Inside a round, air-filled pot, 246 mm in bore, a gear motor turns a central shaft. Please design the plate that holds the motor. Ten a year.

Datum is the shaft's axis, with x toward the motor.
- Four pillars with M6 threads stand at x = ±55, y = ±75 mm.
- The motor's axis is at x = 84 mm. It has a 32 mm pilot 4 mm high, and four M5 threads on a 40 mm circle. It gives 15 N m through a pinion of 42 mm pitch diameter on the plate's far side.
- The shaft is 45 mm thick where it passes.
- The gears begin 10 mm beyond the plate's motor side.
- A loose water sleeve round the shaft ends 0.3 mm from the plate's motor side. The plate keeps it from sliding, and from turning by a 10 mm screw head, 6 mm high, at y = 33 mm.
- A pillar 20 mm across stands at y = -112 mm.

A flat plate on the pillars can do all three jobs: hold the motor, keep the gears in mesh and hold the sleeve. I cut it by laser from 6 mm 6061. Only the motor's pilot hole, 32.1 mm, is bored, since it sets where the pinion runs.

The pillar holes are 6.6 mm for M6 screws. The plate can be shifted by 0.3 mm to set the gears' play before the screws are tightened.

The outline is 180 x 172 mm, with the two corners beside the motor cut off. It then clears the pot's wall by more than 6 mm and the extra pillar by 16 mm.

The shaft passes a 47 mm hole with 1 mm all round. An 11 mm hole takes the sleeve's screw head loosely, so the sleeve can float but not turn. At 6 mm the plate is as thick as that head is high, and still leaves 4 mm to the gears. The heads of the motor's four M5 screws stand in that gap, facing the pinion, so these must be button screws: their heads are 2.75 mm high and leave 1.25 mm. Cap heads, 5 mm high, would hit the pinion.

CAD program (build123d, mm):

```python
"""Motor plate."""

import math
from build123d import *

def polar(r, angle):
    return r * math.cos(math.radians(angle)), r * math.sin(math.radians(angle))


def circle_of(d, n, start=0, about=(0, 0)):
    return [(about[0] + u, about[1] + v) for u, v in (polar(d / 2, start + 360 * k / n) for k in range(n))]


def corners(w, h, about=(0, 0)):
    return [(about[0] + i * w / 2, about[1] + j * h / 2) for i in SIDES for j in SIDES]


UP = (0, 0, 1)
RIGHT = (1, 0, 0)
BACK = (0, 1, 0)
SIDES, MIDDLE, CUT = (-1, 1), ((0, 0),), Mode.SUBTRACT
CLEAR = {3: 3.4, 4: 4.5, 5: 5.5, 6: 6.6, 8: 9, 10: 11, 12: 14, 20: 22}
SLEEVE_PIN_AT = polar(33, 90)
SPUR_M = 2
SPUR_TEETH = (21, 63)
MOTOR_X, MOTOR_PILLARS, MOTOR_SCREWS = SPUR_M * sum(SPUR_TEETH) / 2, corners(110, 150), circle_of(40, 4, 45)
PLANES = {"X": (Plane.YZ, 1), "Y": (Plane.XZ, -1), "Z": (Plane.XY, 1)}  # places across X are (y, z), across Y (x, z)


def across(axis, at):
    plane, sign = PLANES[axis]
    return plane.offset(sign * at)


def outline(points, plane=Plane.XY):
    """A closed sketch through corners (u, v) or (u, v, radius)."""
    with BuildSketch(plane, mode=Mode.PRIVATE) as sketch:
        Polygon(*[p[:2] for p in points], align=None)
        for u, v, r in (p for p in points if len(p) == 3):
            fillet(sketch.vertices().sort_by_distance((u, v, 0))[0], r)
    return sketch.sketch


def prism(points, a, b, axis="Z", mode=Mode.ADD):
    extrude(outline(points, across(axis, min(a, b))), abs(b - a), dir={"X": RIGHT, "Y": BACK, "Z": UP}[axis], mode=mode)


def rod(d, a, b, at=MIDDLE, axis="Z", mode=Mode.ADD, place=Location()):
    with Locations([place * Location(across(axis, (a + b) / 2)) * Pos(u, v) for u, v in at]):
        Cylinder(d / 2, abs(b - a), mode=mode)


def drill(d, a, b, at=MIDDLE, axis="Z", place=Location()):
    rod(d, a, b, at, axis, CUT, place)


with BuildPart() as part:
    prism([(-66, -86, 10), (62, -86, 10), (114, -26, 10), (114, 26, 10), (62, 86, 10), (-66, 86, 10)], -6, 0)
    drill(47, -6, 0)
    drill(32.1, -6, 0, [(MOTOR_X, 0)])
    drill(CLEAR[5], -6, 0, MOTOR_SCREWS, place=Pos(MOTOR_X, 0))
    drill(CLEAR[6], -6, 0, MOTOR_PILLARS)
    drill(11, -6, 0, [SLEEVE_PIN_AT])

result = part.part
```
